- Guards a belt drive on the side of a robot's forearm. The same cover must fit both sides, where the drive lies end for end.
- Datum: centre of the forearm's flat side, a round-ended face 482 x 110 mm.
- M4 threads, 11 mm deep: at 0, ±93 and ±186 along, each ±49.5 across, and at ±235.5 on the centre line.
- Under it, on the centre line: a pulley up to 55 mm across at 186 from the datum, and a 42 mm one at 144 or 54 on the other side. Both reach 27 mm out from the face.
- The motor's plate is 74 mm across and 5 mm high; its screw heads reach 35 mm from the centre line, 10 mm high.
- Takes knocks from parts and people; light, since it rides on the arm.
- 800 a year, from a foundry and machine shop without money for dies.

The pulleys set the depth. At 33 mm high with a 3.5 mm top, the inside reaches 29.5 mm, 2.5 mm beyond them. The motor plate needs width only near the face, so the sides can slope in from 94 to 68 mm across. That keeps the cover slim, and the slope draws easily from the sand.

A356 is light and stands knocks. Sand casting over one core suits 800 a year where a die isn't affordable. The sloping walls come to about 3.6 mm, close to the top's thickness, so the metal cools evenly.

A 7 mm flange follows the forearm's outline, with small round ears at the twelve screws. The heads sit on spot faces that leave 6.5 mm under them. Only the sole is faced and the holes drilled. The shape is symmetrical end to end and side to side, so one pattern serves both sides of the arm.

The part in CadQuery (millimetres):

```python
"""Forearm cover."""

import math
import cadquery as cq

CLEAR = {3: 3.4, 4: 4.5, 5: 5.5, 6: 6.6, 8: 9, 10: 11, 12: 13.5, 14: 15.5}
STOCK = 2.5  # on castings
GAP = 0.1
FOREARM_LENGTH = 700
FORK_START = 328
COVER_HALF = (FOREARM_LENGTH - FORK_START) / 2
COVER_R, COVER_PLATE, COVER_HIGH, COVER_WALL, COVER_BOLT, COVER_EAR = 55, 7, 33, 3.5, 49.5, 8
DOME_FOOT, DOME_CROWN = 47, 34
COVER_SPOTS = [(COVER_HALF * k / 2, side * COVER_BOLT) for side in (-1, 1) for k in range(-2, 3)]
COVER_SPOTS += [(-COVER_HALF - COVER_BOLT, 0), (COVER_HALF + COVER_BOLT, 0)]


def lean(depth, angle):
    return depth * math.tan(math.radians(angle))


def slab(z, radius, depth, draft):
    """A stadium extruded up from z with draft."""
    return (
        cq.Workplane("XY", origin=(0, 0, z))
        .slot2D(2 * (COVER_HALF + radius), 2 * radius)
        .extrude(depth, taper=draft)
    )


DOME_DRAFT = math.degrees(math.atan((DOME_FOOT - DOME_CROWN) / (COVER_HIGH - COVER_PLATE)))

# plate and dome, with the foot of the dome rounded
plate = slab(-STOCK, COVER_R + 0.3, STOCK + COVER_PLATE, 2).faces(">Z").edges().fillet(2.5)
dome = slab(COVER_PLATE, DOME_FOOT, COVER_HIGH - COVER_PLATE, DOME_DRAFT).faces(">Z").edges().fillet(5)
dome_foot = cq.selectors.BoxSelector(
    (-COVER_HALF - DOME_FOOT - 1, -DOME_FOOT - 1, COVER_PLATE - GAP),
    (COVER_HALF + DOME_FOOT + 1, DOME_FOOT + 1, COVER_PLATE + GAP),
    boundingbox=True,
)
cover_form = plate.union(dome).edges(dome_foot).fillet(3)

# ears around the bolts
ears = (
    cq.Workplane("XY", origin=(0, 0, -STOCK))
    .pushPoints(COVER_SPOTS)
    .circle(COVER_EAR)
    .extrude(STOCK + COVER_PLATE, taper=2)
    .faces(">Z")
    .edges()
    .fillet(1.5)
)
cover_form = cover_form.union(ears)

# hollow
inside = DOME_FOOT - 4
cover_hollow = slab(-STOCK, inside + lean(STOCK + COVER_PLATE, 2), STOCK + COVER_PLATE, 2).union(
    slab(COVER_PLATE, inside, COVER_HIGH - COVER_WALL - COVER_PLATE, DOME_DRAFT).faces(">Z").edges().fillet(3)
)

# stock faced off the sole
cover_sole = cq.Workplane("XY").rect(2 * (COVER_HALF + 70), 2 * 70).extrude(-STOCK)

result = (
    cover_form.cut(cover_hollow)
    .cut(cover_sole)
    .copyWorkplane(cq.Workplane("XY", origin=(0, 0, COVER_PLATE + 9)))
    .pushPoints(COVER_SPOTS)
    .cboreHole(CLEAR[4], 8, 9.5)
)
```
